In a chiller's open tank, surplus water or glycol at −20 to 100 °C must drain away before it reaches the lid, where a pump shaft enters without a pressure seal. Taking the upper face of the tank's floor as datum, the liquid may stand 107 mm high and the lid's underside lies at 120 mm; the overflow passes down through a 12.2 mm hole in the 1 mm stainless floor and through 10 mm of foam below it. There a hose for a 12 mm tail, held by a 7 mm wide clamp, leads to an outlet nozzle of 9 mm bore, and 1,500 tanks are built a year.

The height of an open pipe end can set the liquid level, so no valve or float is needed. I use 12 × 1 mm tube of 304, sawn to 134 mm: 107 mm stands above the floor and 27 mm reaches below its upper face.

The square upper end is the overflow lip. It lies 13 mm under the lid, so the shaft's entry stays above the liquid.

Of the lower 27 mm, the floor and foam take 11 mm. The remaining 16 mm takes the hose and its 7 mm clamp.

The 10 mm bore is wider than the 9 mm nozzle downstream, so the pipe is not the narrowest point. Its wall is as thick as the floor, so both edges heat alike when they are TIG welded. The tube is passivated after welding. One plain length does both jobs, with no joint between the lip and the hose tail.

The part in OpenSCAD (millimetres):

```openscad
// Standpipe, upright. z = 0 is its lower end; the upper face of the tank's floor lies at z = 27.

$fn = 96;

PIPE_D = 12;
PIPE_WALL = 1;
STANDPIPE_L = 134;

eps = 0.01;

difference() {
    cylinder(d = PIPE_D, h = STANDPIPE_L);
    translate([0, 0, -eps])
        cylinder(d = PIPE_D - 2 * PIPE_WALL, h = STANDPIPE_L + 2 * eps);
}
```
